Fitters change a small backup cell through a window in the connector plate on a robot's base. We need the lid for that window, 400 a year.

Take the window's centre as datum, looking at the upright plate from outside. The window is 40 mm wide and 64 mm high with 4 mm corner radii. The plate is flat steel, 4.76 mm thick. Two M4 threads go through it on the vertical centreline, 39 mm above and below the datum. To the right, a connector housing begins at 36.5 mm; on the other sides, keep within 40 mm to the left and 60 mm up and down.

The lid carries no load except a knock or a push by hand. It keeps fingers and paper dust away from the cell, which is at 3.6 V. The hall is dry, and the lid comes off only for a new cell.

Nothing loads this lid, so the cheapest flat piece that covers the window will do: 1.52 mm DC01 sheet, laser cut, with no bends.

It measures 50 × 92 mm. That overlaps the window by 5 mm at each side and 14 mm at top and bottom, where the screws need the room. The right edge lies 25 mm from the centre, so 11.5 mm stays free beside the connector housing.

Two 4.5 mm holes, 78 mm apart, take M4 screws. Each centre is 7 mm from the window's edge and 7 mm from the lid's end, so the screw heads pull on sheet that is backed by the plate. I leave out a gasket: flat steel on flat steel is enough against dust in a dry hall.

The corners have a 6 mm radius, and tumbling dulls the cut edges, since fitters handle the lid bare-handed. Black paint keeps off rust.

The part in build123d (millimetres):

```python
"""Battery lid."""

from types import SimpleNamespace as Sizes
from build123d import *

CLEAR = {3: 3.4, 4: 4.5, 5: 5.5, 6: 6.6, 8: 9, 10: 11, 12: 13.5, 16: 17.5, 20: 22}
HATCH = Sizes(at=(-88, 0), window=(40, 64), w=50, h=92, t=1.52, screws=78)

with BuildPart() as lid:
    with BuildSketch():
        RectangleRounded(HATCH.w, HATCH.h, 6)
        with GridLocations(0, HATCH.screws, 1, 2):
            Circle(CLEAR[4] / 2, mode=Mode.SUBTRACT)
    extrude(amount=HATCH.t)

result = lid.part
```
